An ageing surge disc must melt a solder joint and so disconnect itself. This part carries current and heat from the disc's face to that joint.

Positions are from the disc's centre, heights from its face.

- Disc: 34 × 34 mm, silvered for soldering.
- Joint: a solder preform 9 × 3 mm, from 0.3 to 9.3 mm toward the front and from 6.8 to 9.8 mm below the centre. Its underside lies at height 2.7 mm.
- Resin is poured to height 2.0 mm. It should cover the part's contact with the disc by about 1.5 mm and leave the joint bare.
- After disconnection an insulating plate sweeps across at height 3.3 mm.
- A sprung strip pulls the joint away from the disc with 5 N for years.
- Surge: 40 kA, 8/20 µs, about 22,400 A²s.
- The solder melts at 138 °C; the surrounding air reaches 70 °C.
- Quantity: 300,000 a year.

Heat has to reach the solder quickly, so the way from disc to joint is kept short and made of copper. The part is stamped from 0.5 mm sheet and tinned.

A 22 mm square plate lies on the disc. An 8 mm hole in its middle lets flux out during soldering. One corner is cut away, and there a 9 mm wide lead steps up 2.2 mm and ends in a flat pad, 9 × 3 mm, matching the preform. The pad stands over the disc rather than beside it, so the lead is only about 4.6 mm long to the pad's middle: 4.6 / (0.39 × 4.5) = 2.6 K for each watt.

The step also sorts out the resin. It lies 1.5 mm deep over the plate, while the pad's top stays 0.7 mm above it and 0.6 mm below the sweeping plate.

The lead's 9 × 0.5 = 4.5 mm² warms by about 6 K in the surge. The strip's pull bends it at 5 × 2.25 / (9 × 0.5² / 6) = 30 MPa, which is low for copper. A 1 mm notch beside the lead frees its bend from the plate.

The part in build123d (millimetres):

```python
"""Front electrode. Its short lead steps up through the resin, and brings the disc's heat to the fusible joint.

The centre of the disc's face is at x = 2.1, y = 32.7, z = 0. Heights from the face run toward -x, the front is +y and up is +z.
"""

from build123d import *

PITCH = 18
HALF = PITCH / 2
PLAY = 0.2
CART_HALF = HALF - PLAY
CART_FLOOR = 1.2
CART_INSIDE = CART_HALF - CART_FLOOR
DISC_T = 5
DISC_Y = 32.7
FOIL_T, FOIL_R = 0.5, 0.5
PLATE, PLATE_R, PLATE_HOLE = 22, 1.5, 8
DISC_X = CART_INSIDE - FOIL_T - DISC_T
BLADE_Y = 28
LEG_W = 28
JOINT_W = 9
JOINT_Y = BLADE_Y + (LEG_W - JOINT_W) / 2
JOINT_X, JOINT_Z = -0.6, (-9.8, -6.8)
LEAD_ROOT = JOINT_Z[1] + 2 * FOIL_R + FOIL_T
LEAD_RELIEF = 1


def span(u0, u1, v0, v1, r=0, mode=Mode.ADD):
    """A rectangle between two pairs of sizes."""
    with Locations(((u0 + u1) / 2, (v0 + v1) / 2)):
        if r:
            RectangleRounded(abs(u1 - u0), abs(v1 - v0), r, mode=mode)
        else:
            Rectangle(abs(u1 - u0), abs(v1 - v0), mode=mode)


def bent(points, t, r):
    """The section of a strip of thickness t along its middle line, with inside radius r."""
    with BuildLine() as middle:
        FilletPolyline(*points, radius=r + t / 2)
    trace(middle.line, t)


def side(x):
    """The plane of a sketch in y and z."""
    return Plane.YZ.offset(x)


def rear(y):
    """The plane of a sketch in x and z; it extrudes toward -y."""
    return Plane.XZ.offset(-y)


def sketch_electrode():
    with Locations((DISC_Y, 0)):
        RectangleRounded(PLATE, PLATE, PLATE_R)
        Circle(PLATE_HOLE / 2, mode=Mode.SUBTRACT)  # lets the flux out


LEAD_X, LEAD_STEP = (DISC_X - FOIL_T / 2, JOINT_X + FOIL_T / 2), (LEAD_ROOT + JOINT_Z[1]) / 2
LEAD_PATH = [(LEAD_X[0], LEAD_ROOT + LEAD_RELIEF), (LEAD_X[0], LEAD_STEP), (LEAD_X[1], LEAD_STEP), (LEAD_X[1], JOINT_Z[0])]

with BuildPart() as electrode:
    with BuildSketch(side(DISC_X)):
        sketch_electrode()
        span(JOINT_Y - JOINT_W / 2 - LEAD_RELIEF, DISC_Y + PLATE, -PLATE, LEAD_ROOT + PLAY, mode=Mode.SUBTRACT)
    extrude(amount=-FOIL_T)
    with BuildSketch(rear(JOINT_Y)):
        bent(LEAD_PATH, FOIL_T, FOIL_R)
    extrude(amount=JOINT_W / 2, both=True)

result = electrode.part
```
